This wall closes one side of a wooden amplifier box that weighs about 4 kg complete and stands in a living room, its outside in view. Heights are from its lower edge, depths from its inner face. It fits between a front and a back wall 198 mm apart, each with a mortise 4 mm wide, 6.2 mm deep and running from 18 to 124 mm up, one side in line with this wall's inner face. A glued plywood floor, 6 mm thick, enters it by 4.8 mm with its underside 5.8 mm up. The top panel rests on it at 142 mm, overhangs to 13 mm from the inner face, and is held midway by one 3 mm wood screw that enters 14 mm. 4,000 are needed a year.

The wall shows, so it is mahogany, sawn from planed board with the grain running from front to back, then routed and varnished with the glue faces left bare.

At 12 mm thick it stays 1 mm inside the panel's edge and leaves about 5 mm of wood on each side of the screw's pilot hole, which is 2.1 mm wide and 16 mm deep.

Each end has a tenon flush with the inner face: 3.8 mm thick for the 4 mm mortise, 6 mm long and 94 mm wide. The remaining 8.2 mm of thickness butts against the neighbouring wall and hides the joint. The router leaves 4 mm radii at the tenon's roots, and the 106 mm mortise has room for them.

The floor's groove is 6.4 mm wide and 5 mm deep, which gives glue and plywood a little play.

The model, in FreeCAD:

```python
"""End wall. Side of the box, inner face up, with a barefaced tenon at each end."""

import FreeCAD as App
import Part
from FreeCAD import Vector

BOX_W = 222
BOX_H = 142
WALL = 12
INNER_W = BOX_W - 2 * WALL
WOOD_FIT = 0.2
TENON_T, TENON_L, TENON_W, TENON_ROOT = 4, 6, 94, 4  # corner joints
BOTTOM_T, GROOVE_Y, GROOVE_DEPTH = 6, 9, 5
GROOVE_W = BOTTOM_T + 2 * WOOD_FIT
PILOT, PILOT_DEPTH = 2.1, 16  # for the one wood screw that holds the panel to this wall

plan_t = TENON_T - WOOD_FIT
plan = Part.makeBox(INNER_W, BOX_H, plan_t, Vector(-INNER_W / 2, 0, -plan_t))
tenons = Part.makeBox(
    INNER_W + 2 * TENON_L,
    TENON_W,
    plan_t,
    Vector(-INNER_W / 2 - TENON_L, (BOX_H - TENON_W) / 2, -plan_t),
)
plan = plan.fuse(tenons).removeSplitter()
roots = [
    e
    for e in plan.Edges
    if e.BoundBox.ZLength > plan_t / 2
    and abs(e.CenterOfMass.x) < INNER_W / 2 + 1
    and 1 < e.CenterOfMass.y < BOX_H - 1
]
plan = plan.makeFillet(TENON_ROOT, roots)

wall = Part.makeBox(INNER_W, BOX_H, WALL, Vector(-INNER_W / 2, 0, -WALL)).fuse(plan)

groove = Part.makeBox(
    INNER_W, GROOVE_W, GROOVE_DEPTH, Vector(-INNER_W / 2, GROOVE_Y - GROOVE_W / 2, -GROOVE_DEPTH)
)
pilot = Part.makeCylinder(PILOT / 2, PILOT_DEPTH, Vector(0, BOX_H, -WALL / 2), Vector(0, -1, 0))

result = wall.cut(groove).cut(pilot).removeSplitter()
Part.show(result)
```
